A strap runs lengthwise over a drone's battery pack and holds it down, but the pack could still slide or tip out sideways. This holder prevents that. Ten are made a year.

- Pack: 108 long, 44 wide and 84 mm high, 0.82 kg, in a soft pouch that must not touch bare metal. It needs 1 mm of play in all across its width.
- Rubber 1 mm thick will line whatever stands beside the pack. A rubber mat 26 mm wide and 3 mm thick lies under it.
- The holder is bolted to a flat tray by four M3 button screws, heads 5.7 mm across and 1.65 mm high, on an 80 × 32 mm rectangle about its centre.
- The strap comes down at both ends of the pack, so stay within 108 mm of length.
- Sideways load: 24 N at the pack's middle.
- The pack is changed after every flight.

Four upright ears are enough; full side walls would only add weight. One laser-cut blank, 1.5 mm thick, gives the floor and the ears.

The ears are bent square with an inside radius of 1.5 mm, one thickness. 5052-H32 takes that, where a hard alloy such as 7075-T6 would crack.

Between the ears I leave 44 + 2 + 1 = 47 mm for pack, liners and play. They are 20 mm wide and stand 32 mm high. If the pack tips against them at 3 g without help from the strap, the near pair takes about 37 N at the top. That makes 18.4 × 32 / 7.5 = 78 MPa at the root.

The floor is 100 mm long and narrows to 28 mm between the ears, just wider than the mat. The screws sit at the foot of the ears. Their heads just clear the mat's edge, by 0.15 mm, and lie below its top. The ears' upper corners are rounded to 5 mm.

CAD program (build123d, mm):

```python
"""Pack chock. Four ears stand close beside the pack, so that it can neither slide nor tip out of its strap."""

from build123d import *

PLATE_T = 1.5
M3_CLEAR = 3.4
PACK_W = 44
CHOCK_L, CHOCK_H, CHOCK_EAR_W, CHOCK_WAIST, CHOCK_PLAY, CHOCK_CORNER = 100, 32, 20, 28, 1, 5  # holds a pack sideways
CHOCK_SCREWS, CHOCK_BEND_R = (CHOCK_L - CHOCK_EAR_W, 32), 1.5
LINER_T = 1
CHOCK_W = PACK_W + 2 * LINER_T + CHOCK_PLAY


def chock_blank(width):
    """A floor with a waist, and an arm of that width across each end."""
    with BuildSketch() as blank:
        Rectangle(CHOCK_L, CHOCK_WAIST)
        with GridLocations(CHOCK_L - CHOCK_EAR_W, 0, 2, 1):
            Rectangle(CHOCK_EAR_W, width)
        fillet(blank.vertices().filter_by_position(Axis.Y, -CHOCK_WAIST / 2, CHOCK_WAIST / 2).filter_by(lambda v: abs(v.X) < CHOCK_L / 2 - 1), 2)
        fillet(blank.vertices().filter_by(lambda v: abs(v.Y) > width / 2 - 1), CHOCK_CORNER)
        with GridLocations(*CHOCK_SCREWS, 2, 2):
            Circle(M3_CLEAR / 2, mode=Mode.SUBTRACT)
    return blank.sketch


blank = chock_blank(CHOCK_W + 2 * CHOCK_H)
with BuildPart() as chock:
    with BuildSketch(Plane.YZ):
        RectangleRounded(CHOCK_W + 2 * PLATE_T, 2 * CHOCK_H, CHOCK_BEND_R + PLATE_T, align=(Align.CENTER, Align.MIN))
        with Locations((0, PLATE_T)):
            RectangleRounded(CHOCK_W, 2 * CHOCK_H, CHOCK_BEND_R, align=(Align.CENTER, Align.MIN), mode=Mode.SUBTRACT)
    extrude(amount=CHOCK_L / 2, both=True)
    with BuildSketch():
        add(blank)
    extrude(amount=CHOCK_H, mode=Mode.INTERSECT)
    fillet(chock.edges().filter_by(Axis.Y).group_by(Axis.Z)[-1], CHOCK_CORNER)

result = chock.part
```
